Two side brushes of a floor robot must turn opposite ways at the same speed. A pair of these parts, meshing side by side on top of the gearbox, splits the drive between two belts.

- The two axes are 12 mm apart.
- The first sits fast on a driven steel shaft, 2.2 mm thick with a knurl 0.1 mm over. The shaft has a shoulder at zero height and ends 6.8 mm up.
- The second turns freely on a fixed steel pin of 2 mm, between a face at -0.2 mm and the pin's head at 7.4 mm.
- Each drives a round belt of 1.5 mm, whose middle runs 5 mm up on a diameter of 10 mm.
- About 3.5 mN m each at 240 rpm, greased.
- Both places should take the same part, which makes 400,000 a year.

One bore has to serve both places. At 2.15 mm it is 0.05 mm under the driven shaft, whose knurl bites in, and 0.15 mm over the fixed pin, which is a free running fit. So one mould makes both.

24 teeth of module 0.5 give the 12 mm between the axes, and equal teeth give equal speeds. The teeth are 3 mm wide. The belt pulley stands on top of them, up to 7 mm, which leaves 0.6 mm of end play on the pin. Its groove is 1.65 mm wide at the cord, and the mould needs two slides to form it.

Acetal suits the small teeth and runs on steel with a little grease. A ring-shaped recess between bore and groove leaves walls of about 1 mm, so the pulley cools evenly and stays round. The tooth load is only 3.5/6 = 0.6 N.

The model, in FreeCAD:

```python
"""Take-off gear."""

import math
import FreeCAD as App
import Part
from FreeCAD import Vector

LEAD_IN = (0.2, 0.5)  # at the mouth of a bore: across and deep
MODULE = 0.5
PRESSURE_ANGLE = 20
BACKLASH = 0.05
TAKE_OFF_TEETH = 24
GEAR_FACE = 3
SHAFT_END_D = 2.2
PRESS = 0.05
TAKE_OFF_Z = 50.2
TAKE_OFF_H = 7
BELT_D = 1.5
BELT_Z = 55.2
SMALL_PULLEY_D = 10


def polar(r, angle):
    return Vector(r * math.cos(math.radians(angle)), r * math.sin(math.radians(angle)), 0)


def line(a, b):
    return Part.LineSegment(a, b).toShape()


def arc(a, b, c):
    return Part.Arc(a, b, c).toShape()


def revolved(wire):
    return Part.Face(wire).revolve(Vector(0, 0, 0), Vector(0, 0, 1), 360)


def turned(points):
    """A section of (radius, height) points revolved about z."""
    corners = [Vector(r, 0, z) for r, z in points]
    return revolved(Part.makePolygon(corners + corners[:1]))


def bore(d, mouth, end):
    """A hole for a shaft that enters at its mouth."""
    across, deep = LEAD_IN
    r = d / 2
    return turned([(0, mouth), (r + across, mouth), (r, mouth + deep), (r, end), (0, end)])


def toothed(teeth, flank):
    """A closed row of teeth, the first on +x. flank: (radius, half angle of the tooth) at the root, then at the foot, middle and tip of the curve."""
    edges = []
    for k in range(teeth):
        turn = 360 * k / teeth
        rise, fall = ([polar(r, turn + side * half) for r, half in flank] for side in (-1, 1))
        edges += [line(*rise[:2]), arc(*rise[1:])]
        edges.append(arc(rise[-1], polar(flank[-1][0], turn), fall[-1]))
        edges += [arc(fall[3], fall[2], fall[1]), line(fall[1], fall[0])]
        edges.append(arc(fall[0], polar(flank[0][0], turn + 180 / teeth), polar(flank[0][0], turn + 360 / teeth - flank[0][1])))
    return Part.Face(Part.Wire(edges))


def spur(teeth, shift=0, backlash=BACKLASH):
    """The outline of an involute spur gear."""
    alpha, pitch = math.radians(PRESSURE_ANGLE), MODULE * teeth / 2
    base, root, tip = pitch * math.cos(alpha), pitch - (1.25 - shift) * MODULE, pitch + (1 + shift) * MODULE
    involute = lambda r: math.tan(math.acos(base / r)) - math.acos(base / r)
    thick = MODULE * (math.pi / 2 + 2 * shift * math.tan(alpha)) - backlash
    half = lambda r: math.degrees(thick / 2 / pitch + involute(pitch) - involute(r))
    foot = max(base, root + 0.25 * MODULE)
    return toothed(teeth, [(root, half(foot))] + [(r, half(r)) for r in (foot, (foot + tip) / 2, tip)])


def belt_groove(d, z):
    """The groove for a round belt whose cord lies on diameter d."""
    r = 0.55 * BELT_D
    x = d / 2 - BELT_D / 2 + r
    low, high = Vector(x, 0, z - r), Vector(x, 0, z + r)
    low_out, high_out = Vector(x + 3, 0, z - r - 0.3), Vector(x + 3, 0, z + r + 0.3)
    return revolved(Part.Wire([
        arc(high, Vector(x - r, 0, z), low),
        line(low, low_out),
        line(low_out, high_out),
        line(high_out, high),
    ]))


gear = spur(TAKE_OFF_TEETH).extrude(Vector(0, 0, GEAR_FACE))
pulley = Part.makeCylinder((SMALL_PULLEY_D + 0.6) / 2, TAKE_OFF_H - GEAR_FACE, Vector(0, 0, GEAR_FACE))
gear = gear.fuse(pulley).removeSplitter()
gear = gear.cut(belt_groove(SMALL_PULLEY_D, BELT_Z - TAKE_OFF_Z))
gear = gear.cut(turned([(2.05, TAKE_OFF_H), (3.25, TAKE_OFF_H), (3.15, GEAR_FACE), (2.15, GEAR_FACE)]))
gear = gear.cut(bore(SHAFT_END_D - PRESS, 0, TAKE_OFF_H))

result = gear.removeSplitter()
Part.show(result)
```
